Each rotor of a racing quadcopter stands on an arm that breaks now and then, and one spare should fit any corner. In the craft's plan, from its centre, the front right motor's axis is at (72.75, 53) mm. The arm's root is clamped between two flat plates by an M3 screw at (20.3, 20.3). A second M3 screw at (20, 0) is shared with the arm behind, which mirrors this one across y = 0; the left arm mirrors it across x = 0. A screw with a 5 mm washer at (10, 10) must stay clear. The motor stands on top, held from below by three M2 screws on any circle from 12 to 16 mm, at -45, 45 and 135 degrees from the arm's line; a 3 mm screw head lies at its centre. The motor's bell is 28 mm across; its propeller, 102 mm across, lifts with 11 N. Output is 6,000 a year; price matters, and carbon fibre is not available.

A flat piece with no top or bottom fits all four corners, two of them turned over. I rout it from 5 mm phenolic laminate, the cheap sheet that is left once carbon fibre is ruled out.

The beam widens from about 5 mm near the motor to 8 mm at the clamp, following the bending moment. The weakest section is at the 3.2 mm root hole, with about 5.1 mm of width left: 11 x 61.8 / (5.1 x 5² / 6) = 32 MPa, roughly a quarter of the sheet's strength. A hard landing can still break it.

The root has two branches. One ends at the shared side screw and holds half of its hole, which stops the arm from swinging. The other butts against the left arm. At the motor, three radial slots cover the 12 to 16 mm circles, and a 4 mm hole clears the central screw head. Two prongs, at about 45 degrees to either side of the arm's line, reach 18.3 mm from the axis, 4.3 mm past the motor's bell, and shield it from obstacles at arm height that come from the side or from ahead, on the rear arms from the side or from behind. Straight out along the arm they end level with the bell and give no cover, and they do not shield the propeller, which reaches 51 mm.

The part in CadQuery (millimetres):

```python
"""Arm. One shape for all four corners: two of them lie turned over.

The origin is on the motor's axis, at the arm's underside; u (the part's x) runs outward along the arm, v (its y) across.
ARM_ROOT and the places of motor and M3 screws are given in the craft's plan, from its centre.
"""

from math import atan2, cos, degrees, hypot, radians, sin, tan
import cadquery as cq

MOTOR_X, MOTOR_Y = 72.75, 53
ARM_T = 5
POST_XY = 20.3
SIDE_X = 20
M3_CLEAR = 3.2
M2_CLEAR = 2.2
ARM_ANGLE = degrees(atan2(MOTOR_Y - POST_XY, MOTOR_X - POST_XY))
ARM_L = hypot(MOTOR_X - POST_XY, MOTOR_Y - POST_XY)
ARM_END = [(-9, -2.6, 6), (21.2, -20.8, 3.2), (7.4, 0, 3.3), (21.2, 20.8, 3.2), (-2.2, 6.8, 2.4), (-6.6, 10.6, 2.6), (-11.3, 2.6, 4)]
ARM_ROOT = [(17.6, 23.5, 8), (12, 17.5, 8), (0.05, 17.5, 0.5), (0.05, 13.2, 0.5), (15.5, 13.2, 4), (15.5, 0.05, 0.5),
            (24.3, 0.05, 0.5), (22.6, 10, 14), (24.4, 18, 3)]
MOTOR_PCD, MOTOR_PCD_MAX = 12, 16  # standard M2 motor patterns
MOTOR_SCREW_ANGLES = (-45, 45, 135)
ARM_CENTRE_D = 4


def corners(points):
    """A closed outline from corners (x, y, radius)."""
    places = [cq.Vector(x, y, 0) for x, y, _ in points]
    arcs = []
    for i, (x, y, r) in enumerate(points):
        before = (places[i - 1] - places[i]).normalized()
        after = (places[(i + 1) % len(places)] - places[i]).normalized()
        length = r / tan(before.getAngle(after) / 2)
        arcs.append(((x + before.x * length, y + before.y * length), (x + after.x * length, y + after.y * length)))

    outline = cq.Workplane("XY").moveTo(*arcs[0][1])
    for start, end in arcs[1:] + arcs[:1]:
        outline = outline.lineTo(*start).tangentArcPoint(end, relative=False)
    return outline.close()


def polar(radius, angle):
    return radius * cos(radians(angle)), radius * sin(radians(angle))


ARM_PLACE = cq.Location((MOTOR_X, MOTOR_Y, 0), (0, 0, 1), ARM_ANGLE)


def in_arm(x, y):
    """A place in the craft's plan, in u and v."""
    return (ARM_PLACE.inverse * cq.Location((x, y, 0))).toTuple()[0][:2]


def arm_outline():
    """In u and v."""
    root = [(*in_arm(x, y), r) for x, y, r in ARM_ROOT]
    return corners(ARM_END + root)


def motor_slots(width):
    slots = cq.Workplane("XY")
    for angle in MOTOR_SCREW_ANGLES:
        slots = slots.moveTo(*polar((MOTOR_PCD + MOTOR_PCD_MAX) / 4, angle)).slot2D(
            (MOTOR_PCD_MAX - MOTOR_PCD) / 2 + width, width, angle
        )
    return slots


screw_holes = (
    cq.Workplane("XY")
    .pushPoints([in_arm(SIDE_X, 0), (-ARM_L, 0)])  # half of the side screw's hole
    .circle(M3_CLEAR / 2)
    .extrude(ARM_T)
)
centre_hole = cq.Workplane("XY").circle(ARM_CENTRE_D / 2).extrude(ARM_T)

result = (
    arm_outline()
    .extrude(ARM_T)
    .cut(motor_slots(M2_CLEAR).extrude(ARM_T))
    .cut(screw_holes)
    .cut(centre_hole)
)
```
